- Closes the top of a drone's hollow lower nose, just below the front rotor.
- Datum: x aft from the side rotors' axis, z up from the ground, in mm.
- It is bonded inside the nose shell, whose skin is 0.8 thick. The shell's outer half width at its rim grows from about 27 at x = -728 to 62 at x = -482. Its rim lies at about z = 196 at x = -705 and z = 165 at x = -482.
- At the aft end a wedge-shaped prow passes through it: rounded tip at x = -493.5, half width 11 at x = -482.
- A 12 wide toe of the prow's lining lies just above it, on the centreline from x = -530 to -488. Its underside falls from z = 178 to 173.
- From x = -481.9 aft, the lining's own floor goes on, flush with the deck's top.
- Load: rotor wash of about 450 Pa, some 10 N in all. Rain falls on it.
- Build rate: 12 aircraft a year, one deck in each.

Wash and rain both come from above, so the deck should shed water and must not drum. A flat sheet would do neither well. I crown it: it is highest on the centreline and falls about 7 mm to each side at the aft end. The curve stiffens the sheet and drains it. Its highest line still passes 0.4 mm under the lining's toe.

With its crown, a taper and a slope toward the tail, it is sintered in PA12, 0.9 mm thick, and painted. Ten newtons spread over the whole deck ask for no ribs.

The edge stays 0.2 mm inside the nose's skin for glue, and the top is flush with the rim, so no step holds water. A notch at the aft end goes round the prow with the same 0.2 mm. The aft edge ends 0.2 mm short of the lining's floor; the slope leads rain to that seam, so glue must fill it too.

The part in FreeCAD (millimetres):

```python
"""Jaw deck."""

import math
import FreeCAD as App
import Part
from FreeCAD import Vector

WALL = 0.8  # all skins
BOND = 0.2  # glue line
FAR = 400  # past any skin
HULL = [(-728, 184, 330, 16, 24, 194, 100, 316, 70, 328),
        (-700, 164, 332, 24, 35, 192, 104, 316, 70, 329),
        (-590, 130, 336, 35, 48, 178, 114, 316, 74, 331),
        (-480, 102, 339, 45, 62, 164, 118, 314, 76, 333),
        (-400, 80, 336, 53, 87, 134, 119, 305, 72, 329),
        (-300, 56, 329, 60, 108, 108, 119, 290, 66, 324),
        (-190, 35, 320, 62, 114, 93, 119, 271, 62, 314),
        (-80, 17, 303, 62, 115, 80, 119, 247, 60, 297),
        (30, 7, 283, 62, 114, 70, 119, 213, 58, 277),
        (120, 6, 263, 60, 109, 58, 117, 166, 54, 258),
        (190, 6, 241, 58, 98, 42, 106, 152, 46, 236),
        (250, 7, 215, 53, 80, 28, 85, 150, 35, 211),
        (300, 9, 190, 44, 57, 19, 60, 152, 25, 188),
        (338, 11, 171, 29, 34, 19, 35, 153, 21, 170),
        (350, 15, 163, 21, 24, 21, 24, 153, 18, 162)]
HULL_STATIONS = [-728, -712, -690, -660, -620, -575, -530, -485, -440, -395, -350, -305, -260, -210, -160, -110, -60, -10, 35, 80, 120, 158, 192, 224, 254, 281, 304, 322,
                 336, 345, 350]
HULL_BLENDS = (0.35, 0.3, 0.14, 0.3, 0.35)  # the share of each flat that runs out into a corner
RAKE, RAKE_FROM, RAKE_Z = 0.13, 190, 160  # the blunt end leans in toward the belly
JAW_SEAM = -482
MOUTH = [(-514, 311), (-397, 273), (-378, 288), (-354, 280), (-290, 161)]  # x, z along the recess's roof and down its slanted aft edge
MOUTH_FLOOR = [(-290, 166, 90), (-350, 178, 116), (-410, 180, 134), (-482, 172, 146), (-705, 198, 176), (-760, 204, 182)]  # x, z in the middle, z at MOUTH_SIDE
MOUTH_SIDE = 125
PROW_X, PROW_HALF, PROW_NOSE = -505, 105, 9


def grown(wire, by):
    return wire.makeOffset2D(by, 2).Wires[0] if by else wire


def block(x0, x1, y0, y1, z0, z1):
    return Part.makeBox(x1 - x0, y1 - y0, z1 - z0, Vector(x0, y0, z0))


def curve(points):
    """The smooth curve that a row of control points shapes."""
    spans = len(points) - 3
    spline = Part.BSplineCurve()
    spline.buildFromPolesMultsKnots(points, [4] + [1] * (spans - 1) + [4], list(range(spans + 1)), False, 3)
    return spline.toShape()


def moved_in(points, depth, normal):
    """Control points of a section, moved to the left by depth (one for all, or one each)."""
    out = []
    for k, p in enumerate(points):
        a, b = ((points[i + 1] - points[i]).normalize() for i in (max(k - 1, 0), min(k, len(points) - 2)))
        along = (a + b).normalize()
        out.append(p + normal.cross(along) * ((depth[k] if isinstance(depth, list) else depth) / max(a.dot(along), 0.88)))
    return out


def between(rows, x):
    """The row at x, on curves through the given rows that never overshoot them."""
    k = max(0, min(len(rows) - 2, sum(r[0] <= x for r in rows) - 1))
    step = rows[k + 1][0] - rows[k][0]
    t = (x - rows[k][0]) / step

    def slope(i, j):
        p, q = ((rows[n + 1][j] - rows[n][j]) / (rows[n + 1][0] - rows[n][0]) for n in (max(i - 1, 0), min(i, len(rows) - 2)))
        return step * 2 * p * q / (p + q) if p * q > 0 else 0

    return [(1 - t) ** 2 * ((1 + 2 * t) * rows[k][j] + t * slope(k, j)) + t * t * ((3 - 2 * t) * rows[k + 1][j] + (t - 1) * slope(k + 1, j)) for j in range(1, len(rows[0]))]


def hull_points(x):
    belly, top, belly_y, chine_y, chine_z, shoulder_y, shoulder_z, top_y, top_z = between(HULL, x)
    corners = [Vector(x, *p) for p in ((0, belly), (belly_y, belly), (chine_y, chine_z), (shoulder_y, shoulder_z), (top_y, top_z), (0, top))]
    points = [Vector(x, -4, belly)]
    for a, b, share in zip(corners, corners[1:], HULL_BLENDS):
        points += [a + (b - a) * share, b + (a - b) * share, b]
    return [*points[:-2], Vector(x, points[-2].y, top), Vector(x, -4, top)]


def raked(p):
    return p + Vector(RAKE * max(0, (p.x - RAKE_FROM) / (HULL[-1][0] - RAKE_FROM)) ** 2 * (p.z - RAKE_Z), 0, 0)


def hull_section(x, depth):
    """The right half of the section at x, from belly to top, depth under the skin."""
    points, way = hull_points(x), Vector(1, 0, 0)
    inward = [(q - p).normalize() for p, q in zip(points, moved_in(points, 1, way))]
    slopes = [(raked(a) - raked(b)).dot(n) / (raked(a) - raked(b)).x for a, b, n in zip(hull_points(x + 1), hull_points(x - 1), inward)]
    return curve([raked(p) for p in moved_in(points, [depth * math.hypot(1, s) for s in slopes], way)])


def hull(depth=0):
    """The right half of the fuselage as a solid, depth under the skin."""
    edges = [hull_section(x, depth) for x in (HULL_STATIONS[0] + depth, *HULL_STATIONS[1:-1], HULL_STATIONS[-1] - 1.35 * depth)]
    wires = [Part.Wire([e, Part.makeLine(e.valueAt(e.LastParameter), e.valueAt(e.FirstParameter))]) for e in edges]
    return Part.makeLoft(wires, True, False, False, 8)


def right_side(x0, x1, z0=-FAR, z1=FAR, start=0.05):
    return block(x0, x1, start, FAR, z0, z1)


def whole(half):
    """Both sides of a piece that crosses the centreline."""
    return half.fuse(half.mirror(Vector(0, 0, 0), Vector(0, 1, 0))).removeSplitter()


def mouth(grow=0):
    """The open recess above the lower nose, before the prow stands in it."""
    sides = []
    for y, k in ((MOUTH_SIDE, 2), (0, 1), (-MOUTH_SIDE, 2)):
        points = [(MOUTH_FLOOR[-1][0], FAR), (MOUTH[0][0] - 20, FAR), (MOUTH[0][0] - 20, MOUTH[0][1] + 7.5), *MOUTH[1:-1],
                  (MOUTH[-1][0], max(MOUTH[-1][1], MOUTH_FLOOR[0][k] + 4)), *[(row[0], row[k]) for row in MOUTH_FLOOR]]
        sides.append(grown(Part.makePolygon([Vector(x, y, z) for x, z in points + points[:1]]), grow))
    return Part.makeLoft(sides, True, False, False, 8)


def prow(depth=0):
    """The wedge-shaped prow, from under the recess's floor upward."""
    (x0, z0), (x1, z1) = MOUTH[-2:]
    plans = []
    for z in range(105, 326, 55):
        x = x1 + (x0 - x1) * (z - z1) / (z0 - z1) + 2
        angle = math.atan2(PROW_HALF, x - PROW_X)
        middle = PROW_X + PROW_NOSE / math.sin(angle)
        u, v = middle - PROW_NOSE * math.sin(angle), PROW_NOSE * math.cos(angle)
        left, right = Vector(u, v, z), Vector(u, -v, z)
        nose = Part.Arc(left, Vector(middle - PROW_NOSE, 0, z), right).toShape()
        sides = Part.makePolygon([right, Vector(x, -PROW_HALF, z), Vector(-200, -PROW_HALF, z), Vector(-200, PROW_HALF, z), Vector(x, PROW_HALF, z), left])
        plans.append(grown(Part.Wire([nose, *sides.Edges]), -depth))
    return Part.makeLoft(plans, True, False, False, 8)


deck = hull(WALL + BOND).common(right_side(HULL[0][0] - 5, JAW_SEAM - 0.1, z1=230, start=0))
deck = deck.common(mouth(0.9))
deck = deck.cut(mouth()).cut(prow(-BOND))

result = whole(deck)
Part.show(result)
```
